A slim crossed-roller bearing carries a robot's wrist, and its outer ring must be clamped in the fixed housing without play. Positions run backward from the housing face that is flush with the bearing.

- Bearing outer ring: 156 mm outside, 149 mm inside. It slides into its seat.
- Housing face round it: out to a wall of 178 mm diameter, and thick enough for threads 8 mm deep.
- A nut turns inside the space with the wrist. It is 146.4 mm across for the first 6 mm, then 156 mm across.
- The clamp must not touch the bearing's inner ring or the nut.
- Tilting moment on the bearing: about 100 N m at rest, 200 N m when the wrist accelerates.
- Greased room, no solvent.
- 400 pieces a year are needed.

Bearing and housing face are flush, so a flat ring might rest on the housing and leave the bearing loose. I cut the ring back by 0.2 mm everywhere except a narrow land, 151 to 155.6 mm across, that touches only the outer race. The screws stand outside the land, so about 300 N on each tips the ring until its outer edge rests on the housing. From there on the bearing takes about half the screw force and the housing the rest.

Eight M4 screws sit on an 83 mm radius, between nut and wall. The 200 N m moment pushes on the land with at most 4 × 200 / (8 × 0.155) = 645 N for each screw. Tightened to 3 N m, a screw pulls about 4 kN. It sits 5 mm from the ring's outer edge and the land 10.3 mm, so 4 × 5 / 10.3 = 1.9 kN of that presses on the bearing, and the race stays clamped. Loads this low do not need steel, so the ring is 6061, turned from tube and drilled in a jig.

The turning nut sets the thickness. Its wide part begins 6 mm back, and a 5 mm ring leaves 1 mm. The bore of 151 mm clears the narrow part by 2.3 mm all round, and the outside of 177 mm drops into the housing with 0.5 mm to spare.

The model, in CadQuery:

```python
"""J4 clamp ring."""

import cadquery as cq

CLEARANCE = {3: 3.4, 4: 4.5, 5: 5.5, 6: 6.6, 8: 9, 10: 11, 12: 13.5, 16: 17.5, 20: 22}

J4_RING_BOLT_R = 83
NIP = 0.2

CLAMP_RING = [(75.5, 0), (77.8, 0), (78.2, NIP), (88.5, NIP), (88.5, 5), (75.5, 5)]

result = (
    cq.Workplane("XZ")
    .polyline(CLAMP_RING)
    .close()
    .revolve(360, (0, 0), (0, 1))
    # bore edges, then rim edges
    .edges(cq.selectors.RadiusNthSelector(0))
    .chamfer(0.3)
    .edges(cq.selectors.RadiusNthSelector(-1))
    .chamfer(0.5)
    # screws
    .faces(">Z")
    .workplane(origin=(0, 0, 5))
    .polarArray(J4_RING_BOLT_R, 0, 360, 8)
    .hole(CLEARANCE[4])
)
```
